- One lies on each end of a motor's stator stack. It keeps the coils off the steel and holds their end turns in shape.
- Datum: the stack's end face and axis.
- Stack: 80 mm outside, 51.6 mm bore, twelve teeth 7 mm wide at 30° steps, their roots 35 mm from the axis. Slot mouths are 2.6 mm wide.
- A needle passes through those mouths and winds each tooth with 48 turns of 0.63 mm wire. The end turns build up 3 mm at the tip and 4.6 mm at the root.
- A rotor of 50.8 mm turns in the bore.
- The hot housing slides over the wound stack and shrinks onto it. Its bore is 79.9 mm round the stack and the rear insulator, and 78.5 mm round the front one.
- Axial room: 9 mm from the stack.
- About 120 °C in service, 220 V winding; must not feed a flame.
- 40,000 a year.

Twelve identical arms joined by a ring, insulating and heat-proof: I mould them in flame-retardant, glass-filled PBT. Everything rises from the flat face on the stack, so the mould simply opens, with 0.6° of draft on the ring and the fences. The arms' sides stand straight for only 1.5 mm and come out without.

Each arm covers its tooth at the full 7 mm width. It is 2.5 mm high, with upper edges rounded to 1 mm so that the wire bends round them without being nicked.

At the root the turns reach 2.5 + 4.6 = 7.1 mm. The walls are therefore 8 mm high, within the 9 mm of room. The inner fence follows the bore and keeps loose turns away from the rotor. It is about 10 mm wide on each tooth, which leaves 3.5 mm between neighbours, more than the slot mouth, so it doesn't narrow the needle's way.

The outer ring is 76 mm across and clears the housing all round, by 1.25 mm at the front end and 1.95 mm at the rear.

The model, in CadQuery:

```python
"""End insulator."""

from math import cos, radians, sin, sqrt, tan
import cadquery as cq

STATOR_BORE = 51.6
TEETH, TOOTH_W, TOOTH_FROM, TOOTH_TO = 12, 7, 27.3, 35
SLOT_MOUTH = 2.6
TIP_T = 0.8
INSULATOR_D, INSULATOR_H, INSULATOR_ARM_H, FENCE_LIP = 76, 8, 2.5, 1.7
TOOTH_PITCH = 360 / TEETH
DRAFT = 0.6


def turned(point, angle):
    """The point turned about the Z axis."""
    turn = cq.Location((0, 0, 0), (0, 0, 1), angle)
    return (turn * cq.Location(cq.Vector(point))).toTuple()[0]


def slot_corners():
    """One side of the slot that lies on +x: mouth, under the tip, along the tooth, middle of the floor."""
    beside = [turned((u, TOOTH_W / 2, 0), -TOOTH_PITCH / 2) for u in (TOOTH_FROM, TOOTH_TO)]
    return [(STATOR_BORE / 2 - 1, -SLOT_MOUTH / 2), (STATOR_BORE / 2 + TIP_T, -SLOT_MOUTH / 2),
            *[(p[0], p[1]) for p in beside], (TOOTH_TO / cos(radians(TOOTH_PITCH / 2)), 0)]


def under_tip(length):
    """A point under the tooth's tip, so far from its shoulder toward the slot's mouth."""
    _, tip, shoulder, *_ = [cq.Vector(p) for p in slot_corners()]
    return shoulder + (tip - shoulder).normalized() * length


def opening_corners(to_flat):
    """Corners of the opening, which has a flat square to each tooth."""
    r = to_flat / cos(radians(TOOTH_PITCH / 2))
    angles = [radians((i + 0.5) * TOOTH_PITCH) for i in range(TEETH)]
    return [(r * cos(a), r * sin(a)) for a in angles]


tip_x, tip_y, _ = turned(under_tip(FENCE_LIP), TOOTH_PITCH / 2)
arm_from = (STATOR_BORE / 2 + TOOTH_FROM) / 2
side = [(sqrt((STATOR_BORE / 2) ** 2 - tip_y ** 2), -tip_y), (tip_x, -tip_y), (TOOTH_FROM, -TOOTH_W / 2)]

arm = (
    cq.Workplane("XY", origin=(arm_from, 0, 0))
    .box(TOOTH_TO - arm_from + 0.5, TOOTH_W, INSULATOR_ARM_H, centered=(False, True, False))
    .edges("|X and >Z")
    .fillet(1)
)
# the fence follows the tooth's tip and keeps the end turns out of the bore
fence = (
    cq.Workplane("XY")
    .polyline([*side, *[(x, -y) for x, y in side[::-1]]])
    .threePointArc((STATOR_BORE / 2, 0), side[0])
    .close()
    .extrude(INSULATOR_H, taper=DRAFT)
)
tooth = arm.union(fence)

opening = (
    cq.Workplane("XY")
    .polyline(opening_corners(TOOTH_TO))
    .close()
    .workplane(offset=INSULATOR_H)
    .polyline(opening_corners(TOOTH_TO + INSULATOR_H * tan(radians(DRAFT))))
    .close()
    .loft(ruled=True)
)
insulator = cq.Workplane("XY").circle(INSULATOR_D / 2).extrude(INSULATOR_H, taper=DRAFT).cut(opening)
for i in range(TEETH):
    insulator = insulator.union(tooth.rotate((0, 0, 0), (0, 0, 1), i * TOOTH_PITCH))

result = insulator
```
